A small servo motor lies across a robot's forearm and drives the wrist by a toothed belt. It needs a mount that can be shifted to tension the belt. One per robot, so 300 a year.

Put the datum on the motor's axis, level with two machined pads; x runs along the forearm. The pads carry M4 threads at x = ±13, z = ±29. Between them is an opening 45 mm wide in z, through which the motor, 40 mm square, hangs into the forearm with its flange level with the pads. The motor has a 30 mm pilot, 2.5 mm high, and takes two M4 screws at (16.3, 16.3) and (−16.3, −16.3). The forearm's walls stand 76 mm apart in z. The pulley's hub begins 7 mm above the pads. At peak the belt pulls with 84 N along x.

A flat plate that bridges the opening does the job. It lies on the pads, and the motor's flange comes up against its underside.

I cut it by laser from 4 mm DC01, tap it and plate it with zinc. Steel gives the two M4 motor screws a full diameter of thread in that thickness, and 3 mm of air stays under the pulley's hub.

The plate is 44 × 70 mm with 6 mm corners. Its 70 mm spans both pads and leaves 3 mm to each wall. The motor's pilot centres in a 30.2 mm hole, with 6.9 mm of steel left at the narrowest side.

Four slots, 4.5 mm wide, lie along x and give 1.5 mm of travel each way, so tension is set by drawing the plate back and tightening four screws. At about 2 kN each these hold 4 × 2 × 0.15 = 1.2 kN by friction, far above the belt's pull.

The model, in build123d:

```python
"""J5 motor plate, drawn where it sits in the forearm: the motor's axis lies along y at x = 209, z = 0, the pads are at y = 52, and +y is up from them."""

import math
from typing import NamedTuple
from build123d import *

FOREARM = 365
PITCH = {3: 0.5, 4: 0.7, 5: 0.8, 6: 1, 8: 1.25, 12: 1.75}
CLEAR = {3: 3.4, 4: 4.5, 5: 5.5, 6: 6.6, 8: 9, 12: 13.5}


class Motor(NamedTuple):
    """AC servo motor with brake and encoder: the flange lies on z = 0 and the shaft looks up."""

    frame: float
    length: float
    flange_t: float
    pilot: float
    pcd: float
    m: int
    screws: int
    shaft: float
    shaft_l: float
    key: float


class Stage(NamedTuple):
    """3MGT belt stage: teeth of both pulleys and of the belt, its width, and the distance between the shafts."""

    driven: int
    driver: int
    teeth: int
    width: float
    centres: float


MOTOR_100 = Motor(40, 97, 5, 30, 46, 4, 2, 8, 18, 3)
J5_MOTOR = MOTOR_100._replace(shaft_l=25)
J5_STAGE = Stage(24, 24, 128, 6, 156)
SLOT_TRAVEL = 3  # to tension a belt
SMALL_PLATE_T = 4
FOREARM_Y = 52
J5_MOTOR_X = FOREARM - J5_STAGE.centres
J5_PLATE = (44, 70)
J5_SLOTS = (26, 58)
X = Vector(1, 0, 0)
Y = Vector(0, 1, 0)


def side(y, x=0, z=0):
    """A plane that looks along -y; its sketch is drawn in x and z."""
    return Plane((x, y, z), X, -Y)


def far_side(y, x=0, z=0):
    return Plane((x, y, z), X, Y)


def polar(radius, aside, angle):
    """The point that lies so far out along a ray, and so far to its left."""
    c, s = math.cos(math.radians(angle)), math.sin(math.radians(angle))
    return radius * c - aside * s, radius * s + aside * c


class Holes(NamedTuple):
    """Like holes in one face. The plane lies on their mouths (on the floor of a spot face) and looks out of the piece."""

    kind: str  # plain, tapped, reamed, sunk (countersunk for a screw of size d) or spot
    plane: Plane
    points: list
    d: float
    depth: float
    blind: bool = False
    pitch: float = 0

    def places(self, lift=0):
        return [self.plane.location * Pos(u, v, lift) for u, v in self.points]

    def clearance(self, t, kind="plain"):
        """The holes for these screws in a piece of thickness t that lies on this face."""
        return Holes(kind, self.plane.offset(t), self.points, self.d if kind == "sunk" else CLEAR[self.d], t)

    def spot(self, d, depth):
        return Holes("spot", self.plane, self.points, d, depth)

    def first(self):
        return self._replace(points=self.points[:1])

    def from_behind(self):
        plane = Plane(self.plane.offset(-self.depth).origin, self.plane.x_dir, -self.plane.z_dir)
        return self._replace(plane=plane, points=[(u, -v) for u, v in self.points])


def tapped(plane, points, m, depth, blind=False, pitch=None):
    return Holes("tapped", plane, points, m, depth, blind, pitch or PITCH[m])


def on_circle(pcd, angles):
    return [polar(pcd / 2, 0, a) for a in angles]


def ring(pcd, count, start=0):
    return on_circle(pcd, [start + 360 * k / count for k in range(count)])


def corners(w, h, u=0, v=0):
    return [(u + a * w / 2, v + b * h / 2) for a, b in ((1, 1), (-1, 1), (-1, -1), (1, -1))]


def motor_threads(motor, plane, depth, start=45):
    return tapped(plane, ring(motor.pcd, motor.screws, start), motor.m, depth)


J5_PLATE_THREADS = tapped(far_side(FOREARM_Y, J5_MOTOR_X), corners(*J5_SLOTS), 4, 9, True)
J5_MOTOR_THREADS = motor_threads(J5_MOTOR, side(FOREARM_Y, J5_MOTOR_X), SMALL_PLATE_T)


def outline(points):
    """A sketch through (u, v) or (u, v, corner radius)."""
    with BuildSketch() as sketch:
        Polygon(*[p[:2] for p in points], align=None)
        for u, v, radius in (p for p in points if len(p) == 3):
            fillet(sketch.vertices().sort_by_distance((u, v, 0))[0], radius)
    face = sketch.face()
    return face if face.normal_at().Z > 0 else -face


def turned(profile, plane=Plane.XY):
    """A solid of revolution about the plane's normal, through (radius, height) or (radius, height, corner radius)."""
    section = Plane(plane.origin, plane.x_dir, -plane.y_dir) * outline(profile)
    with BuildPart() as part:
        revolve(section, Axis(plane.origin, plane.z_dir))
    return part.part


def drill(*patterns):
    for holes in patterns:
        r, depth = holes.d / 2, holes.depth
        if holes.kind == "spot":
            profile = [(r, 0), (r, depth)]
        elif holes.kind == "sunk":
            head, bore = 1.12 * holes.d, CLEAR[holes.d] / 2
            profile = [(head, 0), (bore, bore - head), (bore, -depth)]
        elif holes.blind:
            core, run_out = (r - holes.pitch / 2, 2.5 * holes.pitch) if holes.pitch else (r - 0.1, 0.8)
            profile = [(r, 0), (r, -depth), (core, -depth), (core, -depth - run_out)]
        else:
            profile = [(r, 0), (r, -depth)]
        tool = turned([(0, 0), *profile, (0, profile[-1][1])])
        add([place * tool for place in holes.places()], mode=Mode.SUBTRACT)


def lift(threads, gap):
    """A shift along the holes' axis, out of the piece that they are in; this plate doesn't need it."""
    return Pos(gap * threads.plane.z_dir)


size = J5_PLATE
t = SMALL_PLATE_T
slots = J5_PLATE_THREADS
motor = J5_MOTOR
threads = J5_MOTOR_THREADS

with BuildPart() as part:
    with BuildSketch(slots.plane):
        RectangleRounded(*size, 6)
        Circle(motor.pilot / 2 + 0.1, mode=Mode.SUBTRACT)
        with Locations(*slots.points):
            SlotCenterToCenter(SLOT_TRAVEL, CLEAR[slots.d], mode=Mode.SUBTRACT)
    extrude(amount=t)
    drill(threads)

result = part.part
```
